Coils of 0.6 mm enamelled wire must not touch the steel core they are wound on, and this part keeps them off one end and half the depth of the slots; with two in each motor, 2,000,000 are needed a year. The core is 22 mm long, with three teeth 4.7 mm wide, shoes of 11.5 mm outer radius, and on one end face three pegs 1.5 mm across and 0.25 high at 9.5 mm radius; it turns inside magnets of 12 mm radius at 16,000 rpm, where each coil pulls outward with about 70 N. Its shaft is 3.17 mm, and 3 mm behind the core's rear face a commutator nose 6 mm across, with a 3.9 mm mouth, must seat and pass its end thrust to the core.

I mould this in PA6, which is tough and insulates well, and make one shape serve both ends. Only one core face has pegs, but every insulator has the 1.7 mm pits that clear them.

The cap is 0.8 mm thick and stops at 11 mm radius, inside the core's outline. Its edges round the teeth have a 0.7 mm radius, so the wire isn't bent over a sharp corner.

Skirts 0.7 mm thick line the slots and locate the part. They are 10.7 mm long, so two of them leave 0.6 mm free in the middle of the core and never meet before the caps seat. They have half a degree of draft.

Three lips at 9.7 mm radius stand 2.7 mm above the cap and keep end turns from moving outward. The hub is 4.9 mm across and 3 mm long. It gives the commutator's nose a ring to seat on, and its 3.3 mm bore slides freely over the shaft.

CAD program (CadQuery, mm):

```python
"""Insulator. An end cap. Its skirts line the slots to the middle of the core and locate it; its lips hold the end turns in."""

from math import atan2, cos, degrees, radians, sin, tan
import cadquery as cq

TEETH = 3
TOOTH_W = 4.7
SLOT_RADII = (0.5, 3, 0.5)
SHOE_SEAT = 9.5
SHOE_LEAN = 22
SHOE_ARC = 100
PEG_R = 9.5
PEG_D = 1.5
PEG_H = 0.25
PEG_PLAY = 0.1
CAP_R, CAP_T, CAP_EDGE_R, CAP_RADII, SKIRT_T, SKIRT_L = 11, 0.8, 0.7, (0.3, 2.3, 0.3), 0.7, 10.7
LIP_R, LIP_T, LIP_H, LIP_ARC, HUB_D, HUB_BORE, HUB_L = 9.7, 0.9, 3.5, 62, 4.9, 3.3, 3
DRAFT = 0.5


def polar(r, angle):
    return cq.Vector(r * cos(radians(angle)), r * sin(radians(angle)), 0)


def sector(inner, outer, arc):
    """The outline between two radii, over arc degrees."""
    return (
        cq.Workplane("XY")
        .moveTo(*polar(inner, -arc / 2).toTuple()[:2])
        .lineTo(*polar(outer, -arc / 2).toTuple()[:2])
        .threePointArc((outer, 0), polar(outer, arc / 2).toTuple()[:2])
        .lineTo(*polar(inner, arc / 2).toTuple()[:2])
        .threePointArc((inner, 0), polar(inner, -arc / 2).toTuple()[:2])
        .close()
    )


def slots(inset, radii):
    """The slots, their walls moved in by inset. Each wall runs from the tip of one shoe, down its tooth and up the next, to the tip of that shoe."""
    y, seat, lean = TOOTH_W / 2 + inset, SHOE_SEAT - inset, radians(SHOE_LEAN)
    near, far = SHOE_ARC / 2, 360 / TEETH - SHOE_ARC / 2
    tip_r = seat / cos(radians(SHOE_ARC / 2) - lean)
    root = cq.Vector((seat - y * sin(lean)) / cos(lean), y, 0)
    hub = polar(y / sin(radians(180 / TEETH)), 180 / TEETH)
    next_root = polar(root.Length, 360 / TEETH - degrees(atan2(root.y, root.x)))
    points = [
        polar(tip_r, near), root, hub, next_root, polar(tip_r, far),
        polar(2 * CAP_R, far), polar(2 * CAP_R, near),
    ]
    slot = cq.Face.makeFromWires(cq.Wire.makePolygon(points, close=True))
    for point, radius in zip((root, hub, next_root), radii):
        corner = min(slot.Vertices(), key=lambda v: (v.Center() - point).Length)
        slot = slot.fillet2D(radius, [corner])
    return [slot.rotate((0, 0, 0), (0, 0, 1), k * 360 / TEETH) for k in range(TEETH)]


bare, lined = slots(0, SLOT_RADII), slots(SKIRT_T, CAP_RADII)

insulator = cq.Workplane("XY").circle(CAP_R).extrude(CAP_T)
for slot in lined:
    insulator = insulator.cut(cq.Workplane(obj=slot).extrude(CAP_T))
insulator = (
    insulator.faces(">Z").edges()
    .filter(lambda e: e.Center().Length < SHOE_SEAT)
    .fillet(CAP_EDGE_R)
)

for outside, inside in zip(bare, lined):
    top = outside.cut(inside).Faces()[0].outerWire()
    bottom = top.offset2D(-SKIRT_L * tan(radians(DRAFT)), "intersection")[0]
    skirt = cq.Solid.makeLoft([top, bottom.moved(cq.Location((0, 0, -SKIRT_L)))])
    insulator = insulator.union(cq.Workplane(obj=skirt))

lip = sector(LIP_R, LIP_R + LIP_T, LIP_ARC).extrude(LIP_H)
for k in range(TEETH):
    insulator = insulator.union(lip.rotate((0, 0, 0), (0, 0, 1), k * 360 / TEETH))

insulator = insulator.union(cq.Workplane("XY").circle(HUB_D / 2).extrude(HUB_L))
insulator = insulator.cut(cq.Workplane("XY").circle(HUB_BORE / 2).extrude(HUB_L))
insulator = insulator.cut(
    cq.Workplane("XY")
    .polarArray(PEG_R, 0, 360, TEETH)
    .circle(PEG_D / 2 + PEG_PLAY)
    .extrude(PEG_H + PEG_PLAY)
)

result = insulator
```
